Someone standing behind a rack pages through a small display by pressing one key. Design that key. It works a tactile switch on the board behind the front panel.

Heights count from the top of the switch's stem, toward the user. The panel's back is at 1.5 mm and its front at 3.5 mm. The opening in it is an oval of 10.8 x 14.8 mm. The stem is round, 3.5 mm in diameter, and at least 3 mm of it is free for the key to hold. The switch clicks at 1.6 N and travels 0.25 mm.

The key goes onto the stem before the panel is laid over it, and must not be able to fall out or be picked out afterwards. Make it easy to tell by colour. We build 4,000 strips a year, with one key each.

Moulded in green PC-ABS V0, the key is a hollow oval cap of 10 x 14 mm, 0.4 mm clear of the opening all round. It stands 0.7 mm proud of the panel, so it is still 0.45 mm proud when fully pressed.

A rim 11.8 x 15.8 mm runs round its foot. It laps the panel by 0.5 mm a side and keeps the key in. At rest it lies 0.6 mm behind the panel, so it doesn't rub or hold the switch down.

A socket in the middle takes 3 mm of the stem. Six ribs, 0.4 mm wide, bite 0.1 mm into the fit, which holds the key without glue and forgives variation in the stem. A step at the socket's end passes the finger's push to the stem.

The key is cored to side walls of about 1.1 mm and a 1.5 mm top. It has no undercut, so a two-plate mould is enough.

CAD program (CadQuery, mm):

```python
"""Scroll key."""

import cadquery as cq

RIB, CRUSH = 0.4, 0.1  # width of crush ribs, and how far they stand into what they grip
FASCIA_T = 2
JACK = (16.5, 16, 16.5)
CONTROL_DEPTH = JACK[2] - FASCIA_T
KEY_D, KEYS = 10, [(-60.5, 11, 14), (-60.5, -11, 10)]  # x, y, length across
SWITCH_H = 13
SWITCH_STEM = 3.5


def key_outline(across, grow=0):
    outline = cq.Workplane("XY")
    if across > KEY_D:
        return outline.slot2D(across + 2 * grow, KEY_D + 2 * grow, 90)
    return outline.circle(KEY_D / 2 + grow)


across = KEYS[0][2]

top = CONTROL_DEPTH - SWITCH_H + FASCIA_T + 0.7
key = (
    key_outline(across)
    .extrude(top, taper=1)
    .faces(">Z")
    .edges()
    .fillet(0.8)
    .union(key_outline(across, 0.9).extrude(0.9))
    .cut(key_outline(across, -1.1).extrude(top - 1.5, taper=1))
)

# socket for the stem
socket = (
    cq.Workplane("YX", origin=(0, 0, top - 1.5))
    .circle(2.8)
    .extrude(top + 1.5, taper=1)
)

# it grips by crush ribs
ribs = (
    cq.Workplane("XY")
    .polarArray(SWITCH_STEM / 2 - CRUSH + 0.5, 0, 360, 6)
    .rect(1, RIB)
    .extrude(-3)
)
grip = cq.Workplane("XY").circle(SWITCH_STEM / 2 + 0.1).extrude(-3).cut(ribs)
bore = cq.Workplane("XY").circle(1.25).extrude(top - 1.5)

result = key.union(socket).cut(grip).cut(bore)
```
